- Visible front of a wide tool drawer in a steel cabinet.
- The opening is 775 mm wide and 293 mm high; the front sits inside it, flush with the frame.
- Drawer slides on both sides begin 18 mm behind the front face. They reach 12.7 mm into the opening, at mid-height.
- A tray 749.6 mm wide is fixed flat against the back. It covers from 113.5 mm below the middle to 26.5 mm above it.
- Four M4x10 studs hold the tray. They are parts of their own, welded to the back once the front is bent: 362 mm to either side of the middle, two 9 mm above it and two 95 mm below it.
- A bought recessed pull snaps into a 130 x 50 mm window. It must sit above the tray's edge.
- The drawer holds 15 kg and is opened many times a day.
- 200 a year.

A flat sheet of this width would flex at each pull, so the front is a shallow pan: 1.5 mm DC01, laser-cut, with four edges bent back.

It measures 768 x 286 mm, which leaves 3.5 mm on every side for the frame's scatter and the slides' play. The flanges make it 16 mm deep. Deeper ones would meet the slides, which start at 18 mm. Between the side flanges 765 mm stays clear, so the tray reaches the flat back.

The pull's window is centred 60 mm above the middle. Its lower edge is then at 35 mm, 8.5 mm above the tray's rim, so the pull's body can stand in behind the sheet.

The corners stay open by 0.3 mm with a relief at the bends, and need no welding.

The model, in build123d:

```python
"""Drawer front, lying on its face: y is up in the cabinet, z points into it from the front face."""

from build123d import *

BOTH = (-1, 1)
CUT = Mode.SUBTRACT
SHEET_T = 1.5
FRONT_SIZE = (768, 286, 16)
PULL_WINDOW = (130, 50)
PULL_UP = 60


def outline(corners, plane=Plane.XY):
    """A sketch through corners (x, y) or (x, y, radius)."""
    with BuildSketch(plane) as sketch:
        Polygon(*[c[:2] for c in corners], align=None)
        for x, y, *radius in corners:
            if radius and radius[0]:
                fillet(sketch.vertices().sort_by_distance((x, y, 0))[0], radius[0])
    return sketch.sketch


def oblong(x0, x1, y0, y1, r=0):
    return [(x0, y0, r), (x1, y0, r), (x1, y1, r), (x0, y1, r)]


def centred(w, h, r=0, x=0, y=0):
    return oblong(x - w / 2, x + w / 2, y - h / 2, y + h / 2, r)


def mirrored(half):
    return half + [(-x, *rest) for x, *rest in reversed(half)]


def prism(corners, start, end, plane=Plane.XY, mode=Mode.ADD):
    extrude(outline(corners, plane.offset(start)), amount=end - start, dir=plane.z_dir, mode=mode)


def channel(w, h, t):
    """The section of a sheet with two edges bent up at a radius of one thickness."""
    return mirrored([(w / 2, 0, 2 * t), (w / 2, h), (w / 2 - t, h), (w / 2 - t, t, t)])


def pan(w, l, h, t):
    """A sheet with four edges bent up; the corners stay open by 0.3, with a relief at the bends."""
    prism(channel(w, h, t), 2 * t - l / 2, l / 2 - 2 * t, Plane.XZ)
    prism(channel(l, h, t), 2 * t - w / 2, w / 2 - 2 * t, Plane.YZ)
    for s in BOTH:
        prism(centred(t, l - 2 * t - 0.6, x=s * (w - t) / 2), 3 * t, h)
        prism(centred(w - 2 * t, t, y=s * (l - t) / 2), 3 * t, h)


with BuildPart() as front:
    pan(*FRONT_SIZE, SHEET_T)
    prism(centred(*PULL_WINDOW, 1, y=PULL_UP), 0, SHEET_T, mode=CUT)

result = front.part
```
